- 20,000 a year: the upper shell of a steering servo, which mounts it in a model car, holds the gears' upper ends and stops the output.
- Datum: middle of the servo's underside, z up.
- Middle case below: seam at z 15, 40.3 × 20.8, locating lip 38.0 × 18.5, 0.7 high; motor tower 16.9 across at (−10.5, 0), up to z 18.6. Four 2 mm tapping screws reach z 20.8 at (±17.5, ±7.8).
- Output at (11.3, 0): bearing 10 × 2.5 from z 23.7, 6 mm shaft passing out to the horn, which turns above z 27.3.
- Pins up to z 25.55: 1.16 at (−4.49, 3.68); 1.49 in 3 × 1.1 brass bushes at (−1.33, −2.62) and (2.55, 3.45).
- Motor shaft at (−10.5, 0) up to z 24.8; wheels up to z 24.2.
- Rubber bushes with 4.8 mm necks on 49.6 × 10, pushed in from the ends.
- Label 0.15 thick, let into the roof from x −13.1 to 10.1 and y −9.1 to 1.3.
- A 2 mm pin circling 5 mm from the output axis, up to z 21.65, stops 90° either side of +x with 150 N.
- Horn pull 39 N; dust; body below z 30.

Mount, bearing and stops share one moulding, so the horn's pull passes straight from bearing to ears. It is PA6-GF30, parted at the ears' underside, with 1.1 mm walls and a 1.2 mm roof. The side wall thins to 0.75 mm beside the wheel at (−4.49, 3.68) and to 0.87 mm beside the one at (2.55, 3.45); the roof is 1.05 mm under the label and 0.7 mm over the bush there.

The ears are 2.7 mm thick with a low rib along the middle. Their slots open to the tips through 3.3 mm throats, so a 4.8 mm bush pushes in and stays.

The bearing sits in a 9.95 mm seat with a shoulder above, relieved over the inner ring so that it turns freely. The 6.3 mm hole leaves 0.15 mm all round the shaft, and a 2.5 mm wide bearing is the open kind, which would let dust through to the gears. So the seat is made for the 6 × 10 × 3 bearing with rubber seals: it starts at z 23.2 instead of 23.7, and its shoulder stays at z 26.2. The output shaft's designer is asked to put the shaft's shoulder 0.5 mm lower, at z 23.0, which keeps 0.2 mm free under the bearing. Two blocks growing from wall and roof catch the stop pin in rounded cradles. They are cored out, with 1 mm side walls, since solid blocks would sink; the wheel at (2.55, 3.45) needs room that leaves 0.7 mm at one core's corner.

Small bosses on the roof give the motor's shaft 1 mm of room and cover the 1.16 mm pin's seat. The screws go 5.8 mm into 1.6 mm pilot holes in 3.8 mm posts.

CAD program (build123d, mm):

```python
"""Top case."""

import functools
import math
from build123d import *

LENGTH, WIDTH, HEIGHT = 40.5, 21, 26.5
CORNER_R = 1.8
DRAFT = 0.5
LOWER_SEAM, UPPER_SEAM = 3.3, 15
SEAM_CHAMFER = 0.15
EDGE_R = 0.25
LEAD_SHOULDER, FAR_SHOULDER = 22, 23.8
ROOF_FAR_X, ROOF_LEAD_X, ROOF_CORNER_R, SLOPE_FOOT_R = -14.3, 11.2, 1.5, 0.3
FAR_SLOPE_X, LEAD_SLOPE_X = -16.6, 15.1
WALL = 1.1
ROOF = 1.2
RIB, LEAD_IN, BORE_EDGE = 1, 0.3, 0.15
EAR_SPAN, EAR_UNDER, EAR_TOP = 54.8, 16.5, 19.2
EAR_CORNER_R, EAR_COVE_R, EAR_RAMP, EAR_RAMP_ANGLE = 1.5, 1.6, 0.5, 30
SLOT_X, SLOT_Y, SLOT_D, THROAT = 24.8, 5, 4.8, 3.3
EAR_RIB_WIDTH, EAR_RIB_HEIGHT, EAR_RIB_R = 2.4, 0.4, 0.9
OUTPUT_X, MOTOR_X = 11.3, -10.5
RING_D, RING_TOP = 12.9, 27
DISC_D, DISC_TOP = 11.2, 27.2
STEP_D, STEP_FOOT_D, STEP_TOP = 14.9, 15.7, 25
BOSS_HEIGHT = 0.5
END_BOSS_D, END_BOSS_TOP_D = 4.1, 3.6
PIN_BOSS_D, PIN_BOSS_TOP_D = 3.9, 3
LABEL_X0, LABEL_X1, LABEL_Y0, LABEL_Y1 = -13.1, 10.1, -9.1, 1.3
LABEL_STEP_X, LABEL_STEP_Y = -7.9, -2.4
LABEL_RING_R, LABEL_CORNER_R = 7.4, 1
LABEL_THICK, LABEL_MARGIN = 0.15, 0.1
MESH_A = (0.3, 10, 37, 0.4)
MESH_B = (0.3, 9, 38, 0.45)
MESH_C = (0.3, 10, 38, 0.4)
MESH_F = (0.4, 10, 37, 0.4)
A_ANGLE, C_ANGLE = 31.5, 158.5  # pin A as seen from the motor, pin C from the output
TIP_ROOM = 0.15
ROOF_SEAT = 24.55
END_FLOAT = 0.2
WHEEL_A_Z, WHEEL_A_FACE = 22.6, 1.6
WHEEL_C_Z, WHEEL_C_FACE = 18.8, 2
WHEEL_F_Z, WHEEL_F_FACE = 13.65, 4.8
BORE_A = 1.2
PIN_A_D = BORE_A - 0.04
ROOF_PLAY = 0.03
PIN_TOP = 25.55
PIN_SEAT_D = 3.4
BUSH_D, BUSH_LENGTH, BUSH_PROUD, BUSH_PRESS, BUSH_BOSS_D = 3, 1.1, 0.1, 0.03, 4.8  # the bushes are knurled
BUSH_CHAMFER = 0.2
SHAFT_HOLE_D = 6.3
BEARING = (6, 10, 3)  # with rubber seals against dust; the open kind is 2.5 wide
UPPER_BEARING_Z = 23.2
SEAT_WALL = 1.1
SEAT_PRESS = 0.05
STOP_ANGLE, STOP_RADIUS, STOP_PIN_D, STOP_PIN_LENGTH = 90, 5, 2, 8  # hardened dowel ISO 8734, flush with the wheel's underside
BEARING_WAY = 0.15
STOP_RIB, STOP_CRADLE, STOP_RIB_Y, STOP_CORE_Y, STOP_RIB_FOOT, STOP_ROOM_D = 2.8, 0.5, 4.3, 6.6, 18.9, 13.3
SCREW_X = 17.5
SCREW_Y = 7.8
SCREW_D = 2
PILOT_SHARE = 0.8
PILOT_FLOOR = 0.9
POST_D = 3.8
UP = (Align.CENTER, Align.CENTER, Align.MIN)


def toward(centre, distance, angle):
    return (centre[0] + distance * math.cos(math.radians(angle)), centre[1] + distance * math.sin(math.radians(angle)))


def bearing_of(a, b):
    return math.degrees(math.atan2(b[1] - a[1], b[0] - a[0]))


def centre_distance(mesh):
    return mesh[0] * (mesh[1] + mesh[2]) / 2


def wheel_of(mesh):
    return mesh[0], mesh[2], -mesh[3]


def tip_d(module, count, shift):
    return module * (count + 2 + 2 * shift)


def third_corner(a, from_a, b, from_b):
    """The point on the right of a to b that lies at these distances from both."""
    base = math.dist(a, b)
    return toward(a, from_a, bearing_of(a, b) - math.degrees(math.acos((from_a**2 + base**2 - from_b**2) / (2 * from_a * base))))


MOTOR_AT, OUTPUT_AT = (MOTOR_X, 0), (OUTPUT_X, 0)
A_AT = toward(MOTOR_AT, centre_distance(MESH_A), A_ANGLE)
C_AT = toward(OUTPUT_AT, centre_distance(MESH_F), C_ANGLE)
B_AT = third_corner(A_AT, centre_distance(MESH_B), C_AT, centre_distance(MESH_C))
SCREWS = [(sx * SCREW_X, sy * SCREW_Y) for sx in (-1, 1) for sy in (-1, 1)]
CEILING = HEIGHT - ROOF


def level(z):
    return Plane.XY.offset(z)


def lean(z):
    """How far the draft has drawn the walls in from the lower seam."""
    return abs(z - LOWER_SEAM) * math.tan(math.radians(DRAFT))


def case_outline(z, inset=0.0):
    inset += lean(z)
    with BuildSketch(level(z)) as outline:
        RectangleRounded(LENGTH - 2 * inset, WIDTH - 2 * inset, max(CORNER_R - inset, 0.3))
    return outline.sketch


def circles(z, places, d):
    with BuildSketch(level(z)) as rounds:
        with Locations(*places):
            Circle(d / 2)
    return rounds.sketch


def strips(z, *boxes):
    """Rectangles, each as x0, x1, y0, y1."""
    with BuildSketch(level(z)) as bars:
        for x0, x1, y0, y1 in boxes:
            with Locations(((x0 + x1) / 2, (y0 + y1) / 2)):
                Rectangle(abs(x1 - x0), abs(y1 - y0))
    return bars.sketch


def label_outline(z, margin=0.0):
    with BuildSketch(level(z)) as label:
        with Locations((LABEL_X0 - margin, LABEL_Y0 - margin)):
            RectangleRounded(LABEL_X1 - LABEL_X0 + 2 * margin, LABEL_Y1 - LABEL_Y0 + 2 * margin, LABEL_CORNER_R + margin, align=Align.MIN)
        with Locations((LABEL_STEP_X - margin, LABEL_STEP_Y + margin)):
            RectangleRounded(12, 12, -LABEL_STEP_Y - margin, align=(Align.MAX, Align.MIN), mode=Mode.SUBTRACT)
        with Locations(OUTPUT_AT):
            Circle(LABEL_RING_R - margin, mode=Mode.SUBTRACT)
    return label.sketch


def side_profile(*corners):
    with BuildSketch(Plane.XZ) as profile:
        Polygon(*corners, align=None)
    return profile.sketch


def lead_in(at, z, d, way, size=LEAD_IN):
    """The chamfer at a hole's mouth; way is 1 where the hole goes up from z."""
    return Solid.make_cone(d / 2 + size, d / 2, size, Plane((*at, z), z_dir=(0, 0, way)))


@functools.cache
def top_case_skin():
    """The top case's outside, as one solid."""
    foot = LEAD_SHOULDER - EDGE_R
    far_foot_x = FAR_SLOPE_X - (FAR_SHOULDER - foot) * (ROOF_FAR_X - FAR_SLOPE_X) / (HEIGHT - FAR_SHOULDER)
    lead_foot_x = LEAD_SLOPE_X + EDGE_R * (LEAD_SLOPE_X - ROOF_LEAD_X) / (HEIGHT - LEAD_SHOULDER)
    ramp_x, tip_x = LENGTH / 2 - lean(EAR_TOP) + EAR_RAMP, EAR_SPAN / 2
    run = EAR_RAMP + CORNER_R
    rise = run * math.tan(math.radians(EAR_RAMP_ANGLE))
    half = [(ramp_x - run, EAR_UNDER - rise), (ramp_x, EAR_UNDER), (tip_x + 1, EAR_UNDER), (tip_x + 1, EAR_TOP), (ramp_x, EAR_TOP), (ramp_x - run, EAR_TOP + rise)]
    with BuildPart() as ears:
        with BuildSketch(Plane.XZ) as section:
            Polygon(*half, *[(-x, z) for x, z in reversed(half)], align=None)
            fillet([v for v in section.vertices() if abs(abs(v.X) - ramp_x) < 0.01], EAR_COVE_R)
        extrude(amount=WIDTH / 2, both=True)
        with BuildSketch(level(UPPER_SEAM)):
            RectangleRounded(EAR_SPAN, WIDTH - 2 * lean(UPPER_SEAM), EAR_CORNER_R)
        extrude(amount=LEAD_SHOULDER - UPPER_SEAM, taper=DRAFT, mode=Mode.INTERSECT)
        with BuildSketch(level(EAR_TOP)):
            RectangleRounded(EAR_SPAN - EAR_RIB_HEIGHT, EAR_RIB_WIDTH, EAR_RIB_R)
        extrude(amount=EAR_RIB_HEIGHT)
        with BuildSketch(level(UPPER_SEAM)):
            with GridLocations(2 * SLOT_X, 2 * SLOT_Y, 2, 2):
                Circle(SLOT_D / 2)
            with GridLocations(2 * tip_x, 2 * SLOT_Y, 2, 2):
                Rectangle(2 * (tip_x - SLOT_X), THROAT)
        extrude(amount=LEAD_SHOULDER - UPPER_SEAM, mode=Mode.SUBTRACT)
    with BuildPart() as skin:
        extrude(case_outline(UPPER_SEAM), FAR_SHOULDER - UPPER_SEAM, taper=DRAFT)
        fillet(skin.faces().sort_by(Axis.Z)[-1].edges(), EDGE_R)
        extrude(strips(foot, (0, LENGTH, -WIDTH, WIDTH)), HEIGHT, mode=Mode.SUBTRACT)
        with BuildPart() as shoulder:
            extrude(case_outline(UPPER_SEAM), LEAD_SHOULDER - UPPER_SEAM, taper=DRAFT)
            fillet(shoulder.faces().sort_by(Axis.Z)[-1].edges(), EDGE_R)
        for z, x0, x1, r in ((foot, far_foot_x, lead_foot_x, SLOPE_FOOT_R), (HEIGHT, ROOF_FAR_X, ROOF_LEAD_X, ROOF_CORNER_R)):
            with BuildSketch(level(z)):
                with Locations(((x0 + x1) / 2, 0)):
                    RectangleRounded(x1 - x0, WIDTH - 2 * lean(z), r)
        loft(ruled=True)
        fillet(skin.faces().sort_by(Axis.Z)[-1].edges(), EDGE_R)
        chamfer(skin.faces().sort_by(Axis.Z)[0].edges(), SEAM_CHAMFER)
        add(ears)
        with Locations((*OUTPUT_AT, LEAD_SHOULDER)):
            Cone(STEP_FOOT_D / 2, STEP_D / 2, STEP_TOP - LEAD_SHOULDER, align=UP)
        extrude(circles(STEP_TOP, [OUTPUT_AT], RING_D), RING_TOP - STEP_TOP, taper=1)
        fillet(skin.faces().sort_by(Axis.Z)[-1].edges(), EDGE_R)
        extrude(circles(RING_TOP, [OUTPUT_AT], DISC_D), DISC_TOP - RING_TOP)
        for at, foot, top in ((MOTOR_AT, END_BOSS_D, END_BOSS_TOP_D), (A_AT, PIN_BOSS_D, PIN_BOSS_TOP_D)):
            with Locations((*at, HEIGHT)):
                Cone(foot / 2, top / 2, BOSS_HEIGHT, align=UP)
        extrude(label_outline(HEIGHT, LABEL_MARGIN), -LABEL_THICK, mode=Mode.SUBTRACT)
    return skin.part


@functools.cache
def gear_room():
    """The room under the roof, with the posts, bosses and stops standing in it."""
    inset = WALL / 2
    section = side_profile((-LENGTH, UPPER_SEAM), (LENGTH, UPPER_SEAM), (LENGTH, LEAD_SHOULDER - WALL), (LEAD_SLOPE_X - inset, LEAD_SHOULDER - WALL), (ROOF_LEAD_X - inset, CEILING),
                           (ROOF_FAR_X + inset, CEILING), (FAR_SLOPE_X + inset, FAR_SHOULDER - WALL), (-LENGTH, FAR_SHOULDER - WALL))
    stop_x = OUTPUT_X - STOP_PIN_D / 2
    with BuildPart() as room:
        extrude(case_outline(UPPER_SEAM, WALL), CEILING - UPPER_SEAM, taper=DRAFT)
        extrude(section, WIDTH, both=True, mode=Mode.INTERSECT)
        extrude(circles(UPPER_SEAM, [OUTPUT_AT], STOP_ROOM_D), UPPER_BEARING_Z - UPPER_SEAM, taper=DRAFT)
        extrude(circles(UPPER_BEARING_Z, [OUTPUT_AT], BEARING[1] + 2 * SEAT_WALL), HEIGHT - UPPER_BEARING_Z, mode=Mode.SUBTRACT)
        add(lead_in(OUTPUT_AT, UPPER_BEARING_Z, BEARING[1] - SEAT_PRESS, 1))
        # Two stops that grow from wall and roof and let the bearing pass, each cored out and with a cradle for the pin
        with BuildSketch(level(STOP_RIB_FOOT)):
            add(strips(0, *[(stop_x - STOP_RIB, stop_x + STOP_CRADLE, side * STOP_RIB_Y, side * WIDTH / 2) for side in (-1, 1)]))
            with Locations(OUTPUT_AT):
                Circle((BEARING[1] + BEARING_WAY) / 2, mode=Mode.SUBTRACT)
        extrude(amount=CEILING - STOP_RIB_FOOT, taper=-DRAFT, mode=Mode.SUBTRACT)
        wall_y = WIDTH / 2 - WALL - lean(STOP_RIB_FOOT)
        cores = [(stop_x - STOP_RIB + RIB, stop_x + STOP_CRADLE - RIB, side * STOP_CORE_Y, side * wall_y) for side in (-1, 1)]
        extrude(strips(STOP_RIB_FOOT, *cores), CEILING - STOP_RIB_FOOT, taper=DRAFT)
        extrude(circles(WHEEL_F_Z, [toward(OUTPUT_AT, STOP_RADIUS, side * STOP_ANGLE) for side in (-1, 1)], STOP_PIN_D), STOP_PIN_LENGTH + 2 * END_FLOAT)
        for at, mesh, top in ((A_AT, MESH_A, WHEEL_A_Z + WHEEL_A_FACE), (C_AT, MESH_C, WHEEL_C_Z + WHEEL_C_FACE), (OUTPUT_AT, MESH_F, WHEEL_F_Z + WHEEL_F_FACE)):
            rise = top + 2 * END_FLOAT - UPPER_SEAM
            extrude(circles(UPPER_SEAM, [at], tip_d(*wheel_of(mesh)) + 2 * (TIP_ROOM + rise * math.tan(math.radians(DRAFT)))), rise, taper=DRAFT)
        extrude(circles(UPPER_SEAM, SCREWS, POST_D), CEILING - UPPER_SEAM, taper=-DRAFT, mode=Mode.SUBTRACT)
        extrude(circles(ROOF_SEAT, [A_AT], PIN_SEAT_D), HEIGHT - ROOF_SEAT, mode=Mode.SUBTRACT)
        extrude(circles(ROOF_SEAT + BUSH_PROUD, [B_AT, C_AT], BUSH_BOSS_D), HEIGHT - ROOF_SEAT, mode=Mode.SUBTRACT)
    return room.part


@functools.cache
def make_top_case():
    seat_top = UPPER_BEARING_Z + BEARING[2]
    with BuildPart() as case:
        add(top_case_skin())
        add(gear_room(), mode=Mode.SUBTRACT)
        # Bearing seat, relieved over the inner ring
        extrude(circles(UPPER_BEARING_Z, [OUTPUT_AT], BEARING[1] - SEAT_PRESS), seat_top - UPPER_BEARING_Z, mode=Mode.SUBTRACT)
        extrude(circles(seat_top, [OUTPUT_AT], sum(BEARING[:2]) / 2), TIP_ROOM, mode=Mode.SUBTRACT)
        extrude(circles(seat_top, [OUTPUT_AT], SHAFT_HOLE_D), DISC_TOP - seat_top, mode=Mode.SUBTRACT)
        # Seats of the gear pins, and room over the motor's shaft
        extrude(circles(ROOF_SEAT, [A_AT], PIN_A_D + ROOF_PLAY), PIN_TOP + 2 * TIP_ROOM - ROOF_SEAT, mode=Mode.SUBTRACT)
        add(lead_in(A_AT, ROOF_SEAT, PIN_A_D + ROOF_PLAY, 1, BORE_EDGE), mode=Mode.SUBTRACT)
        for at in (B_AT, C_AT):
            extrude(circles(ROOF_SEAT, [at], BUSH_D - BUSH_PRESS), BUSH_LENGTH, mode=Mode.SUBTRACT)
            add(lead_in(at, ROOF_SEAT + BUSH_PROUD, BUSH_D - BUSH_PRESS, 1, BUSH_CHAMFER), mode=Mode.SUBTRACT)
        extrude(circles(CEILING, [MOTOR_AT], END_BOSS_TOP_D - WALL), BOSS_HEIGHT, mode=Mode.SUBTRACT)
        # Pilot holes of the case screws
        for x, y in SCREWS:
            extrude(circles(UPPER_SEAM, [(x, y)], PILOT_SHARE * SCREW_D), (LEAD_SHOULDER if x > 0 else FAR_SHOULDER) - PILOT_FLOOR - UPPER_SEAM, mode=Mode.SUBTRACT)
            add(lead_in((x, y), UPPER_SEAM, PILOT_SHARE * SCREW_D, 1), mode=Mode.SUBTRACT)
    return case.part


result = make_top_case()
```
